- Function: closes a house wall above a door. One design must serve three doorways, on both sides of the house.
- Datum: middle of the doorway, top of its opening, outer face of the wall.
- Posts: faces at x = +/-437.5 mm. Tapping screws of 6.3 mm join them, 34 mm in from the outer face, at z = 79 and 479.
- Top of the wall: z = 555.
- Roof frame: one M8 bolt, 29 mm in, at x = -131.5, 131.5 or 170.5 according to the doorway. It lifts with 1 kN in a storm. A 44 mm square nut plate lies under it.
- Door: 42 mm deep, lying inside the opening. Its rubber seal is stuck to the frame and reaches 55 mm in.
- Door holder: pulls sideways with up to 300 N on a plate welded to the lower edge.
- Outdoors; 450 a year.

The header is skin, beam and door frame in one. It is laser cut from 2 mm DC01 and folded into a shallow pan, 875 x 555 mm, with a 55 mm return on all four edges. Flat sheet would flutter, and would give the seal nothing to sit on.

The lower return is as deep as the door and its seal need. It also makes a stiff edge for the door holder's plate. The end returns lie against the posts, with two 7 mm holes each for the tapping screws. The corners have reliefs, so all four edges can be folded.

The upper return takes the roof bolt. The nut plate there reaches nearly to the bend, so the 1 kN lift doesn't fold the sheet.

Three 9 mm holes cover the three doorways and only one is used in each. Two spare holes under the roof cost less than three variants on the shelf.

The part in OpenSCAD (millimetres):

```openscad
// Header.

$fn = 96;

eps = 0.01;
NEAR = -1;
FAR = 1;
T = 2;  // thickness of the sheet
BOLT_CLEAR = 9;  // M8
SCREW_CLEAR = 7;
HOUSE_L = 4064;
WALL_TOP = 2556;
RETURN = 55;
ROOF_PANELS = 4;
BOW_T = 3;
BOW_BOLT_IN = 29;
FRONT_W = 749;
DOOR_W = 875;
NARROW_POST_W = 102;
FRONT_BAY = FRONT_W + DOOR_W / 2;  // middles of the bays
MIDDLE_BAY = FRONT_W + 1.5 * DOOR_W + NARROW_POST_W;
DOOR_Z = 1293;
DOOR_H = 1416;
HEADER_Z = DOOR_Z + DOOR_H / 2;
SEAM_ZS = [2080, 2480];
SEAM_IN = 34;

ROOF_L = HOUSE_L / ROOF_PANELS;
BOW_XS = [for (k = [1 : ROOF_PANELS - 1]) ROOF_L * k];

wide = DOOR_W;
high = WALL_TOP - HEADER_Z;
homes = [[FRONT_BAY, FAR], [MIDDLE_BAY, NEAR], [MIDDLE_BAY, FAR]];

bend_radius = T;  // inside
zone = bend_radius + T + 1;  // width of the bend and its corner reliefs

function arc(r, from, to, steps = 24) =
    [for (i = [0 : steps])
        let (a = from + (to - from) * i / steps)
        [r * cos(a) - bend_radius - T, r * sin(a) + bend_radius + T]];

// The section of a folded edge: its outside at x = 0, the sheet towards -x.
module folded() {
    polygon(concat(
        [[-zone - 1, 0]],
        arc(bend_radius + T, -90, 0),
        [[0, RETURN], [-T, RETURN]],
        arc(bend_radius, 0, -90),
        [[-zone - 1, T]]
    ));
}

module flange(length) {
    rotate([90, 0, 0])
        linear_extrude(length, center = true)
            folded();
}

// A sheet with its four edges folded up, and reliefs at the corners.
module pan(w, h) {
    translate([-w / 2 + zone, -h / 2 + zone, 0])
        cube([w - 2 * zone, h - 2 * zone, T]);
    for (a = [0, 180]) {
        rotate(a) translate([w / 2, 0, 0]) flange(h - 2 * zone);
        rotate(a + 90) translate([h / 2, 0, 0]) flange(w - 2 * zone);
    }
}

module seam_holes() {
    for (end = [-1, 1], z = SEAM_ZS)
        translate([end * (wide / 2 - T / 2), SEAM_IN, z - HEADER_Z])
            rotate([0, 90, 0])
                cylinder(d = SCREW_CLEAR, h = T + 2 * eps, center = true);
}

module bow_holes() {
    for (home = homes, x = BOW_XS)
        translate([-home[1] * (x - home[0]), BOW_BOLT_IN, high - T - eps])
            cylinder(d = BOLT_CLEAR, h = BOW_T + T + eps);
}

difference() {
    translate([0, 0, high / 2])
        rotate([90, 0, 180])
            pan(wide, high);
    seam_holes();
    bow_holes();
}
```
